This plate joins power modules below to cooling fins above. Datum: plate centre, x along the air, y across; mm.
- Below: three modules, 250 x 89, long side on x, at y 0 and ±150, 1840 W each. Each has 14 M5 screws, ±36.5 across, 39 pitch along, entering 7.5.
- Above: two fin packs, 190 x 454.35, at x ±97.
- Under the fins and touching them: flat heat pipes, 360 x 10.3 x 4, along x, five centred over each module at 12 pitch. They stand 180 °C at most.
- M8 at y ±246: for rails at x ±197.5, usable from either face, and for eye bolts on the lower face at x ±160.
- M4 from above, entering 6: x ±27.5, ±82.5, 110 and 140 at y ±246; x 203.5 at y ±65 and ±195.
- M6 earth screw from above, entering 6.7: x −110, y 246.
- 1,000 a year.

Heat has to pass from modules to fins and spread on the way, so the plate is solid 6061-T6, 425 x 512 x 12, milled and nickel plated for solder. That outline leaves 11 and 6 mm of metal outside the rail holes.

Each fin pack lies in a pocket 0.5 deep with 0.4 play all round, which places it and keeps the solder in. Round ears of 13 free its square corners. The pipe grooves go 4.1 below the pocket floor, so a 4 mm pipe ends flush under the fins with room for solder. They are 10.6 wide with rounded bottoms, and 7.4 of metal stays beneath.

The M5 holes are blind, 10.7 deep with flat bottoms, and stop 0.8 below the pocket. They would cut into a groove in their path, but the nearest groove passes 4.7 from the thread. Threads run 2 mm or more past the screw tips. The M8 holes go right through.

The model, in build123d:

```python
"""Base, centred in x and y; its module face lies on z = 0 and its fin side faces +z."""

from build123d import *

base_l, base_w, base_t = 425, 512, 12
tap_drill = {4: 3.3, 5: 4.2, 6: 5.0, 8: 6.8}
drill_depth = 10.7  # blind holes, flat bottomed
tap_depth = {4: 8.0, 5: 9.5, 6: 9.2}  # the tap goes 2.5 pitches or more past the screw's tip
margin_y = 246  # line of the holes in the base's margins
frame_x = 197.5  # M8 through, for the inverter's rails on the module face or brackets on the fin side
lift_x = 160  # M8 through: lifting points for DIN 580 eye bolts on the module face
earth_x = -110  # blind M6; the earth lug lies along the margin
module_count, module_pitch = 3, 150
seat_count, seat_pitch, seat_rows = 7, 39, 73
pipe_t = 4
pipe_count, pipe_pitch = 5, 12
groove_l, groove_w, groove_depth = 372, 10.6, 4.1
fin_count = 166
fin_t = 0.6
fin_pitch = 2.75
pack_l, pack_count = 190, 2  # two packs in a row suit the fin die
pack_gap = 4  # between the packs, so that their fins need not line up
pack_w = (fin_count - 1) * fin_pitch + fin_t
pocket_depth, pocket_play, pocket_ear = 0.5, 0.4, 13
pocket_l, pocket_w = pack_l + 2 * pocket_play, pack_w + 2 * pocket_play
foot_screw_count, foot_screw_pitch = 4, 55
lip_x = base_l / 2 - 18
lap_screw_count, lap_screw_pitch = 4, 130
arm_x = 100
arm_foot_l = 50
arm_screw_pitch = 30
arm_foot_x = arm_x + arm_foot_l / 2
ON_FLOOR = (Align.CENTER, Align.CENTER, Align.MIN)


def row(count, pitch):
    """Evenly spaced places about zero."""
    return [(i - (count - 1) / 2) * pitch for i in range(count)]


module_ys = row(module_count, module_pitch)
pack_xs = row(pack_count, pack_l + pack_gap)
groove_ys = [y + dy for y in module_ys for dy in row(pipe_count, pipe_pitch)]
seat_holes = [(x, y) for y in row(2, seat_rows) for x in row(seat_count, seat_pitch)]
module_holes = [(x, y + dy) for y in module_ys for x, dy in seat_holes]
foot_holes = [(x, y) for y in (-margin_y, margin_y) for x in row(foot_screw_count, foot_screw_pitch)]
arm_holes = [(arm_foot_x + x, y) for y in (-margin_y, margin_y) for x in row(2, arm_screw_pitch)]
floor_holes = [((lip_x + base_l / 2) / 2, y) for y in row(lap_screw_count, lap_screw_pitch)]
frame_holes = [(x, y) for x in (-frame_x, frame_x) for y in (-margin_y, margin_y)]
lift_holes = [(x, y) for x in (-lift_x, lift_x) for y in (-margin_y, margin_y)]
earth_hole = (earth_x, margin_y)

with BuildPart() as base:
    Box(base_l, base_w, base_t, align=ON_FLOOR)
    with BuildSketch(Plane.XY.offset(base_t)):
        with Locations([(0, y) for y in groove_ys]):
            SlotOverall(groove_l, groove_w)
    extrude(amount=-pocket_depth - groove_depth, mode=Mode.SUBTRACT)
    fillet(base.edges().group_by(Axis.Z)[-3], pipe_t / 2)
    with BuildSketch(Plane.XY.offset(base_t)):
        with Locations([(x, 0) for x in pack_xs]):
            Rectangle(pocket_l, pocket_w)
            with GridLocations(pocket_l - pocket_ear, pocket_w, 2, 2):
                Circle(pocket_ear / 2)
    extrude(amount=-pocket_depth, mode=Mode.SUBTRACT)
    for size, z, holes in ((4, base_t, foot_holes + arm_holes + floor_holes),
                           (6, base_t, [earth_hole]),
                           (5, 0, module_holes)):
        with Locations([Location((x, y, z), (0 if z else 180, 0, 0)) for x, y in holes]):
            Hole(size / 2, tap_depth[size])
            Hole(tap_drill[size] / 2, drill_depth)
    with Locations(frame_holes + lift_holes):
        Hole(8 / 2)

result = base.part
```
